An oven's hot air pan lies in an open-topped sheet steel tub. At the infeed the tub's end is open and has to be closed. Measure from the middle of the tub's lower edge there: x into the tub, y across, z up, all in mm.

- Fit the tub: 531 between its walls, floor at z 1.5, inside bends of radius 3. Its side lips reach inward to y ±237, between z 117.5 and 119.
- Give the two conveyor rails a seat at z 119; their inner edges lie at y ±217 and are rounded to 6.
- Close the top as far as the pan's lip, whose edge lies at x 15 and whose top is at z 115. With 165 °C air it moves up to 1.5 toward this end.
- Leave the tub open from x 15 on, since insulation boards are lowered in there.
- Dry indoor use; 300 a year.

This is a closing wall that must also cover a moving gap, so I make it a plate with one flange: 1.5 mm DC01, laser cut, bent once, and powder coated after it is welded into the tub.

The wall fills the 531 mm between the tub's sides. Its corners have a radius of 3.5 mm, to clear the tub's 3 mm bends.

The top flange points inward and ends 14 mm from the outer face. Cold, that is 1 mm short of the pan's lip, so the boards still go in. Hot, the lip grows up to 0.5 mm under the flange, with 2.5 mm of height between them, so it never pushes on the wall. The flange also keeps the long upper edge straight.

It is 470 mm long, which leaves 2 mm to each side lip, and its top is level with them. Each rail therefore gains another 12 mm of flat seat, from y 223 to 235.

CAD program (build123d, mm):

```python
"""Tub end. Origin: the middle of the tub's lower edge at the infeed. Here x points out of the tub, against the brief's x; the inside is toward -x."""

from build123d import *

X = Vector(1, 0, 0)
Z = Vector(0, 0, 1)
SHEET = 1.5
TUB_W = 534
TUB_H = 119
TUB_FLANGE = 30
TUB_BEND, TUB_END_FLANGE = 3, 14


def block(xs, ys, zs, mode=Mode.ADD):
    """A box between two values on each axis."""
    with Locations([tuple(sum(pair) / 2 for pair in (xs, ys, zs))]):
        Box(*(abs(b - a) for a, b in (xs, ys, zs)), mode=mode)


def outline(corners, radius=0):
    """A flat face through corners, which radius rounds."""
    face = Face(Wire.make_polygon([Vector(*c) for c in corners]))
    return face.fillet_2d(radius, face.vertices()) if radius else face


def flange(a, b, out, up, t, high, high_b=None, corner=0):
    """Folds a flange square toward up, with inside radius t, on the edge a-b of a flat's inner face. out leaves the flat; high is over the outside."""
    a, b = Vector(a), Vector(b)
    middle = (out - up).normalized()
    arcs = [Edge.make_three_point_arc(*(a + up * t + way * r for way in (-up, middle, out))) for r in (t, 2 * t)]
    ends = [Edge.make_line(arcs[0] @ k, arcs[1] @ k) for k in (0, 1)]
    extrude(Face(Wire.combine(arcs + ends)[0]), (b - a).length, dir=(b - a).normalized())
    root = (out + up) * t
    leaf = outline([a + root, b + root, b + root + up * ((high_b or high) - 2 * t), a + root + up * (high - 2 * t)])
    if corner:
        leaf = leaf.fillet_2d(corner, leaf.vertices().sort_by(Axis((0, 0, 0), up))[2:])
    extrude(leaf, t, dir=out)


half, lip = TUB_W / 2 - SHEET, TUB_W / 2 - TUB_FLANGE - 2
with BuildPart() as end:
    block((-SHEET, 0), (-half, half), (SHEET, TUB_H - 2 * SHEET))
    fillet(end.edges().filter_by(Axis.X), TUB_BEND + 0.5)
    flange((-SHEET, -lip, TUB_H - 2 * SHEET), (-SHEET, lip, TUB_H - 2 * SHEET), Z, -X, SHEET, TUB_END_FLANGE)

result = end.part
```
